Sheets for the core of a ten-pole servo rotor, 2.2 million a year. They fill two stacks of 27.5 mm, end to end on one shaft, and close the magnets' flux path.

1. Shaft: knurled seat 22.08 mm across, with a groove 2.5 mm wide whose floor lies 10.2 mm from the axis. It sets the angle of both stacks.
2. Magnets: ten a stack, evenly spaced, flat backs 11.2 mm wide, lying 19 mm from the axis. They must not slide sideways under 7.16 N m.
3. The two rows of magnets stand 3° apart. Both stacks use the same sheet.
4. A plate closes each outer end. It has 3 mm holes at x ±12.1, y ±8.8, with the groove on +y.
5. Each stack is handled as one block.
6. Inertia of all the sheets together: 0.7 kg cm², within 5 %.

Millions of flat, magnetically soft sheets mean a progressive die and 0.5 mm electrical steel.

The outline has ten flats, 19 mm from the axis. Between them small nibs rise about 0.5 mm and leave 11.3 mm for each 11.2 mm magnet, so torque cannot push the magnets round.

A tab in the 22 mm bore runs in the shaft's groove. The flats stand 1.5° off that tab. Turning one stack over puts its flats 1.5° off the other way, which gives the 3° step from a single die.

Four half-sheared dimples, 2 mm across, lock each sheet to the next. They lie where the end plates have holes, so the last sheet's pegs do not hold the plate off.

Solid sheets would have about 0.84 kg cm². Ten 4 mm holes at 15 mm radius remove 0.12 and bring it to 0.72. They lie under the magnets' middles, where the flux parts to either side.

The part in CadQuery (millimetres):

```python
"""Rotor lamination."""

import math
import cadquery as cq

SEAT_D = 22
SHEET = 0.5
LOCK_D = 2
LOCK_H = 0.25
POLES, FLAT_Y, NIB_D, SKEW = 10, 19, 40.6, 3
MAGNET_W = 11.2
MAGNET_T = 2.85
RELIEF_D, RELIEF_AT = 4, 15  # holes that bring the inertia of all the sheets together to 0.72 kg cm2
TAB_W, TAB_Y, TAB_PLAY = 2.5, 10.2, 0.04  # groove in the shaft's seat, which clocks the stacks


def polar(radius, degrees):
    """A point at an angle from the top, positive toward +x."""
    return radius * math.sin(math.radians(degrees)), radius * math.cos(math.radians(degrees))


def corners(x, y):
    return [(x, y), (-x, y), (-x, -y), (x, -y)]


RELIEFS = [polar(RELIEF_AT, 360 * k / POLES) for k in range(POLES)]
ROTOR_LOCKS = corners(*polar(RELIEF_AT, 1.5 * 360 / POLES))


def rotor_section():
    """Ten flats for the magnets, with a nib between each two and a hole under each.

    The flats stand half the skew off the tab in the bore, so a stack that is turned over gives the whole skew.
    """
    tab = (
        cq.Workplane("XY", origin=(0, TAB_Y + 0.1, 0))
        .box(TAB_W - TAB_PLAY, TAB_W, SHEET, centered=(True, False, False))
        .edges("|Z")
        .fillet(SHEET / 2)
    )
    return (
        cq.Workplane("XY")
        .circle(NIB_D / 2)
        .circle(SEAT_D / 2)
        .extrude(SHEET)
        .polarArray(FLAT_Y + MAGNET_T, 90 - SKEW / 2, 360, POLES)
        .rect(2 * MAGNET_T, MAGNET_W + 0.1)
        .cutBlind(SHEET)
        .pushPoints(RELIEFS)
        .circle(RELIEF_D / 2)
        .cutBlind(SHEET)
        .union(tab)
    )


section = rotor_section()
locks = ROTOR_LOCKS

recesses = cq.Workplane("XY").pushPoints(locks).circle(LOCK_D / 2 - 0.01).extrude(LOCK_H)
bosses = cq.Workplane("XY", origin=(0, 0, SHEET)).pushPoints(locks).circle(LOCK_D / 2).extrude(LOCK_H)

result = section.cut(recesses).union(bosses)
```
